The middle of a pallet stopper's body joins a bearing block below to a mounting flange above, with their faces 91 mm apart, and guides a piston over 31 mm of travel. The flange enters with a 49.96 mm neck 12 mm long, the block with a 49.96 mm spigot 2 mm high, and M8 bolts come from both ends on a 46 mm square. Measured from the bore's axis, two 4 mm air passages link both faces at x = 32.5, y = ±8.5 mm; the space above the piston must breathe outward just below the neck. A blow presses the piston sideways with 4.5 kN, 53 mm below the flange. Magnetic switches, sensing a magnet on the piston, need grooves with a 5.4 mm mouth, a 1.5 mm lip and a 6.6 mm wide room, 5 mm deep overall, on the other three sides. A motor stands 46 mm from the bore's axis at -x. We build 400 a year.

Nearly everything asked for runs the full length, so I put it all in one extruded section. At 400 a year that is about 36 m of 6063-T6. Aluminium also lets the switches sense the magnet through the wall.

The section is sawn, faced and bored to 50 mm, with 0.5 mm lead-ins for neck and spigot. The bolt holes are extruded at 6.8 mm, the M8 core, and need only tapping, 20 mm deep from each end. The blow gives 4,500 × 53 = 239 N m at the flange, about 2.6 kN on each of the two bolts in tension.

The outside is 62 x 64 mm, with a rib out to x = 39 mm for the air passages; at least 3.8 mm of metal stays outside them. Two grooves on each of the other sides leave about 3.3 mm to the bore at the thinnest place. A 3 mm vent goes through the rib 76 mm up, its edge 1.5 mm below the neck.

The part in build123d (millimetres):

```python
"""Tube."""

from math import dist, radians, tan
from build123d import *

LEAD_IN = 0.5
BODY_X, BODY_Y = 31, 32
BODY_SWEEP, BODY_DROP = 12, 3.5  # the sides at ±y curve in at the corners
RIB_X, RIB_ROOT, RIB_TIP, RIB_R, RIB_ROOT_R = 39, 15.5, 12, 2, 3.2
BORE_D, BOLT_SQUARE = 50, 46
TUBE_L, TUBE_TAP = 91, 20
GROOVE_AT, GROOVE_MOUTH, GROOVE_W, GROOVE_LIP, GROOVE_DEPTH = 14, 5.4, 6.6, 1.5, 5  # for magnetic switches
VENT_D, VENT_Z = 3, 76
AIRWAY_X, AIRWAY_D = 32.5, 4
PORT_GAP = 17
CUT = Mode.SUBTRACT
UP, DOWN = (0, 0, 1), (0, 0, -1)
ON_BASE = (Align.CENTER, Align.CENTER, Align.MIN)


def grid(dx, dy, x=0):
    return [(x + i * dx / 2, j * dy / 2) for i, j in ((-1, -1), (1, -1), (1, 1), (-1, 1))]


BOLTS = grid(BOLT_SQUARE, BOLT_SQUARE)
AIRWAYS = [(AIRWAY_X, -PORT_GAP / 2), (AIRWAY_X, PORT_GAP / 2)]


def hole(d, depth, mouths, into, point=False):
    """Holes from their mouths along into, flat-bottomed or with a 140 degree drill point."""
    with Locations(*[Plane(m, z_dir=into) for m in mouths]):
        Cylinder(d / 2, depth, align=ON_BASE, mode=CUT)
        if point:
            with Locations((0, 0, depth)):
                Cone(d / 2, 0, d / 2 * tan(radians(20)), align=ON_BASE, mode=CUT)


def level(places, z):
    return [(x, y, z) for x, y in places]


def rims(part, *circles, at=((0, 0),)):
    """The level round edges with these (diameter, height)."""
    return [e for e in part.edges().filter_by(GeomType.CIRCLE)
            if any(abs(2 * e.radius - d) < 1e-3 and (e.arc_center - Vector(x, y, z)).length < 1e-3 for d, z in circles for x, y in at)]


def corners(sketch, *places):
    return [v for v in sketch.vertices() if any(dist((v.X, v.Y), p) < 1e-3 for p in places)]


def prism(sketch, z0, z1, mode=Mode.ADD):
    extrude(Pos(0, 0, z0) * sketch, z1 - z0, dir=UP, mode=mode)


def swept_square(x, y, sweep, drop):
    """A rectangle whose sides at ±y curve in toward the corners."""
    with BuildSketch() as s:
        with BuildLine():
            Polyline((x, y - drop), (x, 0), (0, 0), (0, y), (x - sweep, y))
            TangentArc((x - sweep, y), (x, y - drop), tangent=(1, 0))
        make_face()
        mirror(about=Plane.YZ)
        mirror(about=Plane.XZ)
    return s.sketch


def body_outline():
    with BuildSketch() as s:
        add(swept_square(BODY_X, BODY_Y, BODY_SWEEP, BODY_DROP))
        Polygon((BODY_X, -RIB_ROOT), (RIB_X, -RIB_TIP), (RIB_X, RIB_TIP), (BODY_X, RIB_ROOT), align=None)
        fillet(corners(s, (RIB_X, -RIB_TIP), (RIB_X, RIB_TIP)), RIB_R)
        fillet(corners(s, (BODY_X, -RIB_ROOT), (BODY_X, RIB_ROOT)), RIB_ROOT_R)
    return s.sketch


def tube_section(bore=BORE_D):
    with BuildSketch() as s:
        add(body_outline())
        for angle, face in ((90, BODY_Y), (180, BODY_X), (270, BODY_Y)):
            with Locations(*[Rot(0, 0, angle) * Pos(face, side * GROOVE_AT) for side in (-1, 1)]):
                Rectangle(2 * GROOVE_LIP + 1, GROOVE_MOUTH, mode=CUT)
                with Locations((-(GROOVE_DEPTH + GROOVE_LIP) / 2, 0)):
                    RectangleRounded(GROOVE_DEPTH - GROOVE_LIP, GROOVE_W, 0.5, mode=CUT)
        Circle(bore / 2, mode=CUT)
        with Locations(*BOLTS):
            Circle(6.8 / 2, mode=CUT)  # core of M8
        with Locations(*AIRWAYS):
            Circle(AIRWAY_D / 2, mode=CUT)
    return s.sketch


with BuildPart() as p:
    prism(tube_section(), 0, TUBE_L)
    chamfer(rims(p, (BORE_D, 0), (BORE_D, TUBE_L)), LEAD_IN)
    hole(8, TUBE_TAP, level(BOLTS, 0), UP)
    hole(8, TUBE_TAP, level(BOLTS, TUBE_L), DOWN)
    hole(VENT_D, RIB_X, [(RIB_X, 0, VENT_Z)], (-1, 0, 0))

result = p.part
```
